- Ties the two jaw bolts of a hand crimping tool together; there is one on each face of the jaws.
- Two bolts, 48 mm apart, with 11.96 mm ground shanks. The jaws swing 7 degrees on them.
- Tension between the bolts: 13.4 kN at each press.
- On one of the two faces the bolts' shanks end 1.2 mm short of the outside.
- Outside, a 16 mm hexagon head or a 20 mm washer sits on each bolt.
- Inside, it lies 0.1 mm off the jaws and keeps a loose 8 mm roller, midway between the bolts, from falling out.
- Rain, mud and grease.
- 20,000 a year.

This is a flat tension link, so one thickness of plate is enough. At 20,000 a year I blank and pierce it from 5 mm C45, drill the holes out, tumble it to take off the burrs, harden it, and grind the bores to 12 mm for 0.04 mm of play on the shanks.

The width of 29 mm leaves 8.5 mm on each side of a bore. The stress there is 13,400 / (17 × 5) = 158 MPa. Where the shank stops short, it bears on 3.8 mm of the plate: 13,400 / (12 × 3.8) = 294 MPa. Soft C45 yields at about 340 MPa, so I harden the plate for margin.

The length of 76 mm puts 8 mm of steel beyond each bore and supports the whole washer. The ends are shallow arcs of 35 mm radius with 6 mm corners, and the tumbling dulls the rims, which the model leaves square, so nothing sharp meets the hand. The middle stays solid and covers the roller.

The model, in FreeCAD:

```python
"""Strap."""

import math

import FreeCAD as App
import Part
from FreeCAD import Vector

PIVOT = (0, 24)
LOWER_PIVOT = (PIVOT[0], -PIVOT[1])
PIVOT_D = 12
STRAP_T = 5
STRAP_W, STRAP_L, STRAP_END_R, STRAP_CORNER = 29, 76, 35, 6

# Corners where the straight sides meet the end arcs
x = STRAP_W / 2
y = STRAP_L / 2 - STRAP_END_R + math.sqrt(STRAP_END_R**2 - x**2)

outline = Part.Wire([
    Part.LineSegment(Vector(x, -y, 0), Vector(x, y, 0)).toShape(),
    Part.Arc(Vector(x, y, 0), Vector(0, STRAP_L / 2, 0), Vector(-x, y, 0)).toShape(),
    Part.LineSegment(Vector(-x, y, 0), Vector(-x, -y, 0)).toShape(),
    Part.Arc(Vector(-x, -y, 0), Vector(0, -STRAP_L / 2, 0), Vector(x, -y, 0)).toShape(),
])
strap = Part.Face(outline).extrude(Vector(0, 0, STRAP_T))

corners = [e for e in strap.Edges if e.BoundBox.ZLength > STRAP_T / 2]
strap = strap.makeFillet(STRAP_CORNER, corners)

for px, py in (PIVOT, LOWER_PIVOT):
    strap = strap.cut(Part.makeCylinder(PIVOT_D / 2, STRAP_T, Vector(px, py, 0)))

result = strap
Part.show(result)
```
